This part joins both legs of a 16 kg balancing robot to its torso. Datum: x from the middle plane, y rearward from the wheel axle, heights from the leg drives' shoulders.
- Two leg drives from below at (±54, 11.2): 60 mm shoulder, 50 mm tail 15.5 long, six M2.5 threads on 55, one due rear.
- Two side rails, inner faces at x = ±57, each with two feet that end at y = -20.8 and 43.2 beside the leg drive: M4 screws at y = -40, -28, 49, 58, height 5.
- Accessory screw 1/4-20 UNC from the front at (0, -54), height 5.
- M3 screws: circuit board (±23, -31), (±23, -1); lower cover (±13, -30), (±17, 37); resistor (-9.2, 41.1), (9.2, 60.9).
- M2 screws for a socket: (12, -43), (28, -43).
- Four 3.5 mm looms and the charging leads pass through the middle.
- Each leg brings 93 N upward and 50 N m sideways.
- 1,500 a year, indoors and on dry paths.

Everything meets in one plane, so I mill one flat plate from 6061, with no bends or welds between the two leg seats.

- **Thickness 10 mm.** The edge screws enter at mid-height. M4 leaves 3 mm of metal above and below, the 1/4-20 thread 1.8 mm. The drives' tails still stand 5.5 mm clear on top.
- **Outline.** A lobe of 31 mm radius surrounds each drive, 1 mm beyond its shoulder. In front of and behind the lobes the edges are straight at x = ±57, where the rails bear. A small nose at the front carries the accessory thread. In the four corners beside the lobes the 4 mm cutter runs 1.5 mm further into the lobe: with a plain 2 mm corner radius the rails' feet would reach 1 mm past the straight edge, and be held up to 0.27 mm off. With the deeper cuts the straight edges pass the feet by 0.5 mm. Each cut reaches 0.1 mm under the rim of the drive's shoulder, and leaves about 3 mm of metal to the nearest screw hole.
- **Windows.** One of 42 x 24 mm passes the looms, and one of 28 x 18 mm saves weight. Both have round corners for the cutter. About 64 mm of section remains across the middle: 50 N m / (64 x 10² / 6 mm³) is about 47 MPa, low for 6061.
- **Holes.** The 50 mm seats locate the drives; M2.5 screws pass through from above. M3 threads run right through, so they serve from either face. Edge threads are cut in a jig.

The model, in build123d:

```python
"""Bulkhead. X and Y are the brief's; Z counts from the ground, so the leg drives' shoulders, and with them the plate's underside, lie at Z = 605.3."""

import math
from collections import namedtuple
from functools import cache
from build123d import *

WHEEL_R = 66
SHANK_L = 255
THIGH_L = 235
SHANK_LEAN = 22
THIGH_LEAN = -27
HIP_X = 54
KNEE_Y, KNEE_Z = -SHANK_L * math.sin(math.radians(SHANK_LEAN)), WHEEL_R + SHANK_L * math.cos(math.radians(SHANK_LEAN))
HIP_Y, HIP_Z = KNEE_Y - THIGH_L * math.sin(math.radians(THIGH_LEAN)), KNEE_Z + THIGH_L * math.cos(math.radians(THIGH_LEAN))
PITCH = {2: 0.4, 2.5: 0.45, 3: 0.5, 4: 0.7, 6.35: 1.27}
CLEAR = {2: 2.4, 2.5: 2.9, 3: 3.4, 4: 4.5}
SUNK_HEAD = 2.24  # ISO 10642, in diameters
LEAD_IN = 0.4
Motor = namedtuple("Motor", "name stator_d rotor_d stack")
MOTORS = SMALL_MOTOR, MEDIUM_MOTOR, LARGE_MOTOR = Motor("Small", 46, 32, 8), Motor("Medium", 46, 32, 18), Motor("Large", 58, 40, 16)
Output = namedtuple("Output", "name bore outside width head pcd dowel_l screw_l")  # a crossed roller bearing, and the flange in it
OUTPUTS = LIGHT, WIDE, HEAVY = Output("30", 30, 41, 5, 2.5, 23, 10, 12), Output("40", 40, 51, 5, 2.5, 32, 10, 12), Output("30x55", 30, 55, 10, 4, 23, 16, 20)
Module = namedtuple("Module", "name motor out od nose nose_l tail gear_d gear_l ratio sun_d screw mount_pcd rear_holes rod_l")  # tail: diameter and length of a stepped rear end; sun_d: over the teeth
SWIVEL = Module("Swivel", MEDIUM_MOTOR, HEAVY, 60, 60, 20, (50, 15.5), 42, 20, 36, 8, 2.5, 55, range(0, 360, 60), 55)
END_TURN = 2
SHIELD_T = 2
STACK_Z = SHIELD_T + 0.5 + END_TURN


def flange_l(out):
    return out.head + out.width


def gear_end(m):
    return flange_l(m.out) + m.gear_l


def motor_l(motor):
    """From the housing's rear face to the reducer."""
    return STACK_Z + motor.stack + END_TURN + 0.5


def rear(m):
    """From the output face to the housing's rear face."""
    return gear_end(m) + motor_l(m.motor)


def rear_seat(m):
    """From the output face to the face that has the rear threads."""
    return rear(m) - (m.tail[1] if m.tail else 0)


PELVIS_POSTS = ((-13, -30), (13, -30), (-17, 37), (17, 37))
SWIVEL_Z = 50  # the swivel's output face above the hip axis
BULKHEAD_Z, BULKHEAD_T, BULKHEAD_Y = HIP_Z + SWIVEL_Z + rear_seat(SWIVEL), 10, (-46, 64)
RAIL_X = 57
RAIL_SCREWS_Y = (-40, -28, 49, 58)
RESISTOR_AT = (0, 51)
RESISTOR_HOLES = (18.3, 19.8)
MOTION_HOLES = (46, 30)
MOTION_Y = -16


def polar(r, angle, centre=(0, 0)):
    return centre[0] + r * math.cos(math.radians(angle)), centre[1] + r * math.sin(math.radians(angle))


def circle_of(pcd, angles=range(0, 360, 60), centre=(0, 0), turn=0):
    return [polar(pcd / 2, a + turn, centre) for a in angles]


def grid(width, height, centre=(0, 0)):
    return [(centre[0] + i * width / 2, centre[1] + j * height / 2) for i in (-1, 1) for j in (-1, 1)]


def belt(*wheels):
    """The face inside a belt laid anticlockwise round wheels (x, y, r); it passes outside a wheel of negative radius."""
    spans = []
    for (x0, y0, r0), (x1, y1, r1) in zip(wheels, wheels[1:] + wheels[:1]):
        out = math.degrees(math.atan2(y1 - y0, x1 - x0) - math.acos((r0 - r1) / math.hypot(x1 - x0, y1 - y0)))
        spans.append((polar(r0, out, (x0, y0)), polar(r1, out, (x1, y1)), out))
    edges = []
    for (x, y, r), (_, arrive, a), (leave, on, b) in zip(wheels, spans[-1:] + spans, spans):
        sweep = (b - a) % 360 if r > 0 else -((a - b) % 360)
        if r and 1e-4 < abs(sweep) < 359:
            edges.append(Edge.make_three_point_arc(arrive, polar(r, a + sweep / 2, (x, y)), leave))
        edges.append(Edge.make_line(leave, on))
    return Face(Wire(edges))


def rounded(width, height, r, centre=(0, 0)):
    """A rectangle with round corners; a slot if they meet."""
    corners = [(centre[0] + i * (width / 2 - r), centre[1] + j * (height / 2 - r), r) for i, j in ((1, -1), (1, 1), (-1, 1), (-1, -1))]
    return belt(*dict.fromkeys(corners))


def patch(x0, x1, y0, y1, r=0):
    return rounded(x1 - x0, y1 - y0, r, ((x0 + x1) / 2, (y0 + y1) / 2))


def polygon(*points):
    return Face(Wire.make_polygon(points))


def slab(face, z0, z1, plane=Plane.XY, mode=Mode.ADD):
    """Extrudes a sketch from z0 to z1 above the plane."""
    extrude(plane.offset(z0) * face, z1 - z0, dir=plane.z_dir, mode=mode)


def pocket(face, z0, z1, plane=Plane.XY):
    slab(face, z0, z1, plane, Mode.SUBTRACT)


def chamfered(points):
    """A lathe profile of (r, z); a third number chamfers that corner."""
    out = []
    for before, (r, z, *c), after in zip(points[-1:] + points, points, points[1:] + points[:1]):
        toward = lambda p: tuple(u + (v - u) * c[0] / math.dist((r, z), p[:2]) for u, v in zip((r, z), p))
        out += [toward(before), toward(after)] if c else [(r, z)]
    return out


def section(points):
    return Plane.XZ * polygon(*chamfered(points))


Bore = namedtuple("Bore", "kind d at along depth")


def bores(kind, d, spots, z0, z1):
    """Holes along Z from z0 to z1. tap: blind thread; thread: tapped through; clear, sunk: for a screw of d; drill, ream; spot: flat-bottomed; seat: bored, with a lead-in."""
    return [Bore(kind, d, (*spot, z0), (0, 0, math.copysign(1, z1 - z0)), abs(z1 - z0)) for spot in spots]


def tap_drill_depth(hole):
    return hole.depth + 2 * PITCH[hole.d]


def drill(holes):
    def tool(hole):
        r, depth = (CLEAR[hole.d] if hole.kind in ("clear", "sunk") else hole.d) / 2, hole.depth
        mouth = {"sunk": SUNK_HEAD * hole.d / 2, "seat": r + LEAD_IN}.get(hole.kind)
        wall = [(mouth, 0), (r, mouth - r), (r, depth)] if mouth else [(r, 0), (r, depth)]
        if hole.kind == "tap":
            core, depth = r - PITCH[hole.d] / 2, tap_drill_depth(hole)
            wall += [(core, hole.depth), (core, depth)]
        return Plane(hole.at, z_dir=hole.along) * Solid.revolve(section([(0, 0), *wall, (0, depth)]), 360, Axis.Z)

    add([tool(hole) for hole in holes], mode=Mode.SUBTRACT)


SWIVELS = [(way * HIP_X, HIP_Y) for way in (1, -1)]
BULKHEAD_TOP, BULKHEAD_MID = BULKHEAD_Z + BULKHEAD_T, BULKHEAD_Z + BULKHEAD_T / 2
MOUNT_Y, USB_AT = BULKHEAD_Y[0] - 8, (20, BULKHEAD_Y[0] + 2)  # 1/4-20 UNC accessory thread, USB-C service socket
USB_SCREWS = [(USB_AT[0] + dx, USB_AT[1] + 1) for dx in (-8, 8)]
MOTION_SCREWS = grid(*MOTION_HOLES, (0, MOTION_Y))
RESISTOR_SCREWS = grid(*RESISTOR_HOLES, RESISTOR_AT)[::3]
SWIVEL_SCREWS = [spot for centre in SWIVELS for spot in circle_of(SWIVEL.mount_pcd, centre=centre, turn=90)]


def bulkhead_holes():
    return [*bores("thread", 3, [*PELVIS_POSTS, *MOTION_SCREWS, *RESISTOR_SCREWS], BULKHEAD_TOP, BULKHEAD_Z), *bores("tap", 2, USB_SCREWS, BULKHEAD_TOP, BULKHEAD_TOP - 6),
            *bores("clear", SWIVEL.screw, SWIVEL_SCREWS, BULKHEAD_TOP, BULKHEAD_Z), *bores("seat", SWIVEL.tail[0], SWIVELS, BULKHEAD_Z, BULKHEAD_TOP),
            Bore("tap", 6.35, (0, MOUNT_Y, BULKHEAD_MID), (0, 1, 0), 10), *[Bore("tap", 4, (way * RAIL_X, y, BULKHEAD_MID), (-way, 0, 0), 10) for way in (1, -1) for y in RAIL_SCREWS_Y]]


@cache
def make_bulkhead():
    (front, back), r, deeper = BULKHEAD_Y, SWIVEL.od / 2 + 1, 1.5  # the corners beside the lobes are cut deeper, to clear the ends of the rails' feet
    side = [(4, MOUNT_Y + 2, 2), (12, front - 4, -4), (RAIL_X - 3, front + 3, 3), (RAIL_X + 2, HIP_Y - r - 2 + deeper, -2), (RAIL_X + 5, HIP_Y - r + 1, 0), (HIP_X, HIP_Y, r),
            (RAIL_X + 5, HIP_Y + r - 1, 0), (RAIL_X + 2, HIP_Y + r + 2 - deeper, -2), (RAIL_X - 3, back - 3, 3)]
    with BuildPart() as bulkhead:
        slab(belt(*side, *[(-x, y, r) for x, y, r in side[::-1]]), BULKHEAD_Z, BULKHEAD_TOP)
        pocket(patch(-21, 21, 3, 27, 5), BULKHEAD_Z, BULKHEAD_TOP)  # way for the legs' looms
        pocket(patch(-14, 14, -24, -6, 4), BULKHEAD_Z, BULKHEAD_TOP)
        drill(bulkhead_holes())
    return bulkhead.part


result = make_bulkhead()
```
